A robot's forearm hangs from the joint that twists it, and this part is the link between them. Datum: the joint's output face and axis; z runs down the forearm, x toward its frame.

- Output: a 40 mm round flange, fixed by six M2.5 × 18 screws on a 34 mm circle, the first at 30°. These need 4.5 mm under their heads.
- Screw heads that do not turn stand at z = −4.5.
- Frame: a side plate against x = 25, with three M4 screws at y = −14, 0 and 14, z = 4.5. It has a ledge at z = 9.5 that reaches in to x = 18.
- Outer shell: one M3 screw from the side at x = 8, z = 4.5; at y = −25 on the left arm and y = 25 on the right. One design serves both arms.
- Four leads pass down the axis, held in a rubber disc, 16.3 mm across when free.
- Loads: 13 N m bending, 8 N m twist.
- 120 a year.

Screws enter from below, and threads open in three edges, so the plate has to be thick enough for all of them. It fills the height down to the ledge: 9.5 mm, plus a rim that rises 1.5 mm round the output flange and centres it. That rim stays 3 mm clear of the standing screw heads.

Five-millimetre counterbores sink the six M2.5 heads and leave the 4.5 mm they need. The outer M4 threads pass them with 1 mm of metal between.

Bending in the side plate's own plane loads the outer M4 screws, 28 mm apart, with 13 / 0.028 = 460 N each. Their clamping friction holds that. Bending across the side plate is harder on them, as it pries over the 5 mm from the screws' axes to this plate's lower edge: 13 / 0.005 / 3 = 870 N of pull in each. Tightened to 3 N m, an M4 screw clamps with about 3 / (0.2 × 0.004) = 3750 N, so that holds too. Each has 8 mm of thread.

The outline is 50 mm wide, round at the back and flat toward the frame. The sides are straight where the shell's M3 threads lie, one on each side so that the plate fits either arm. A 16 mm bore squeezes the rubber disc.

I mill it in 6061-T6 from both sides, and tap the edge holes in a jig.

The part in build123d (millimetres):

```python
"""Forearm top plate. Drawn in the frame of the J5 output, with x toward the side plate"""

import math
from types import SimpleNamespace
from build123d import *

FOREARM_ANCHORS = [(8, 25, -7.5), (31, 28, -75.5)]
ANCHOR_GRIP = 3.5
PITCH = {2: 0.4, 2.5: 0.45, 3: 0.5, 4: 0.7, 5: 0.8, 6: 1}
CLEARANCE = {2: 2.4, 2.5: 2.9, 3: 3.4, 4: 4.5}
COUNTERBORE = {2: 4.3, 2.5: 5, 3: 6, 4: 7.5}
CABLE_FLAT = 3.5
PLATE_SPIGOT = 1.2
PILOT_DEPTH = 1.5
OUTPUT_GRIP = 4.5
BOARD_T = 1.6
BOARD_RISE = 8.5
LEAD_RISE = 5.1


def module(dish=0, groove=0, **sizes):
    """A long motor reaches back round the rear bearing: the end plate's rim then lies dish behind plate_z, and a groove in its face takes the windings."""
    m = SimpleNamespace(dish=dish, groove=groove, **sizes)
    m.spline_z = -m.flange_t
    m.ring_z = m.spline_z - m.spline_t
    m.mount_z = m.ring_z - 0.5
    m.hat_z = m.mount_z - m.ring_w
    m.housing_z = m.hat_z - m.hat_t
    m.flat_z, m.flat_x = m.housing_z - 8, m.d / 2 - CABLE_FLAT
    m.motor_z = m.housing_z - m.wall
    m.rim_z = m.motor_z - m.stack - 2 + groove
    m.plate_z, m.groove_z = m.rim_z + dish, m.rim_z + PLATE_SPIGOT - groove
    m.board_z = m.plate_z - BOARD_RISE
    m.lead_z = m.board_z - BOARD_T - LEAD_RISE
    m.start, m.tie_start = 180 / m.count, 90 if m.count == 8 else 0
    m.mount_start = m.start if m.count == 8 else 0
    return m


M52 = module(d=52, size=11, motor=40, rotor=23.4, rotor_seat=18, stack=13, cup=28, race=41, flange=40, mount_circle=46.5, out_circle=34, screw=2.5, count=6, flange_t=4, spline_t=5.5,
             ring_w=8, hat_t=2, wall=6, lip=3, mount_length=18, out_length=18, tie_length=14, radial=0, rated=5.5, peak=8, amps=4)
HUB_BORE = 30
ARM_TUBE_BORE = 22
OUTPUT_SINK = 3
TOP_PLATE_R, TOP_PLATE_Z, TOP_PLATE_X, TOP_PLATE_SCREWS = 25, -12.5, 25, [(y, -7.5) for y in (-14, 0, 14)]
PIVOT_BORE = 13
GRIPS = {"Shoulder grip": HUB_BORE, "Seat grip": 11, "Elbow grip": ARM_TUBE_BORE, "Forearm grip": 16, "Wrist grip": PIVOT_BORE}  # the bores that they are pushed into


def polar(radius, angle):
    return radius * math.cos(math.radians(angle)), radius * math.sin(math.radians(angle))


def outline(corners, plane=Plane.XY):
    """A sketch through corners (u, v) or (u, v, radius)."""
    spots, edges, ends = [Vector(*c[:2]) for c in corners], [], []
    for k, (corner, p) in enumerate(zip(corners, spots)):
        if len(corner) < 3 or not corner[2]:
            ends.append((p, p))
            continue
        a, b = (spots[k - 1] - p).normalized(), (spots[(k + 1) % len(spots)] - p).normalized()
        half, r = math.acos(a.dot(b)) / 2, corner[2]
        ends.append((p + a * (r / math.tan(half)), p + b * (r / math.tan(half))))
        edges.append(Edge.make_three_point_arc(ends[-1][0], p + (a + b).normalized() * (r / math.sin(half) - r), ends[-1][1]))
    edges += [Edge.make_line(a[1], b[0]) for a, b in zip(ends, ends[1:] + ends[:1]) if (a[1] - b[0]).length > 1e-6]
    return facing(Wire.combine(edges)[0], plane)


def facing(wire, plane):
    face = Face(wire)
    return plane * (face if face.normal_at().Z > 0 else -face)


def half_section(corners):
    """Half a turned section, to revolve about Z: corners (radius, z) or (radius, z, chamfer)."""
    spots, out = [Vector(*c[:2]) for c in corners], []
    for k, (corner, p) in enumerate(zip(corners, spots)):
        out += [p + (q - p).normalized() * corner[2] for q in (spots[k - 1], spots[(k + 1) % len(spots)])] if len(corner) > 2 else [p]
    return outline([(p.X, p.Y) for p in out], Plane.XZ)


FLIP = Rot(180, 0, 0)


def toward(at, way, x_dir=None):
    return Plane(origin=Vector(at), z_dir=Vector(way), **({"x_dir": Vector(x_dir)} if x_dir else {})).location


def ring(circle, count, z, start=0, flip=False):
    return [Pos(*polar(circle / 2, start + 360 * k / count), z) * (FLIP if flip else Pos()) for k in range(count)]


def plain(d, depth, **more):
    return SimpleNamespace(**{"d": d, "depth": depth, "pitch": 0, "blind": False, "reamed": False, "sunk": 0, "bore": 0, "bore_depth": 0, **more})


def tapped(d, engaged):
    """A blind thread for a screw that goes in so far."""
    return plain(d, round(engaged + 1.6 * PITCH[d], 1), pitch=PITCH[d], blind=True)


def counterbored(d, depth, grip):
    return plain(CLEARANCE[d], depth, bore=COUNTERBORE[d], bore_depth=depth - grip)


def drilled_depth(hole):
    """How far the drill's full diameter goes."""
    return hole.depth + (round(1.7 * hole.pitch, 1) + 0.7 * hole.reamed if hole.blind else 0)


def drill(places, hole):
    r, core, deep = hole.d / 2, (hole.d - hole.pitch - 0.2 * hole.reamed) / 2, drilled_depth(hole)
    mouth = [(hole.sunk / 2, 0.5), (hole.sunk / 2, 0), (r, r - hole.sunk / 2)] if hole.sunk else [(hole.bore / 2, 0.5), (hole.bore / 2, -hole.bore_depth), (r, -hole.bore_depth)] if hole.bore else [(r, 0.5)]
    end = [(r, -hole.depth), *([(core, -hole.depth), (core, -deep)] if deep > hole.depth else []), (0, -deep - 0.36 * core)] if hole.blind else [(r, -hole.depth), (0, -hole.depth)]
    cutter = Solid.revolve(half_section([(0, 0.5), *mouth, *end]), 360, Axis.Z)
    add([place * cutter for place in places], mode=Mode.SUBTRACT)


def output_places(m, z):
    return ring(m.out_circle, m.count, z, m.start)


r, bottom = TOP_PLATE_R, -TOP_PLATE_Z - OUTPUT_SINK
x, y, z = FOREARM_ANCHORS[0]
with BuildPart() as plate:
    extrude(outline([(-r, -r, r), (TOP_PLATE_X, -r, 2), (TOP_PLATE_X, r, 2), (-r, r, r)], Plane.XY.offset(-PILOT_DEPTH)), bottom + PILOT_DEPTH)
    pilot, bore = M52.flange / 2, GRIPS["Forearm grip"] / 2
    revolve(half_section([(0, -PILOT_DEPTH), (pilot + 0.3, -PILOT_DEPTH), (pilot, 0.3 - PILOT_DEPTH), (pilot, 0), (bore, 0), (bore, bottom), (0, bottom)]), Axis.Z, mode=Mode.SUBTRACT)
    drill(output_places(M52, bottom), counterbored(2.5, bottom, OUTPUT_GRIP))
    drill([toward((TOP_PLATE_X, across, -down - OUTPUT_SINK), (1, 0, 0)) for across, down in TOP_PLATE_SCREWS], tapped(4, 8))
    drill([toward((x, way * y, -z - OUTPUT_SINK), (0, way, 0)) for way in (1, -1)], tapped(3, 8 - ANCHOR_GRIP))

result = plate.part
```
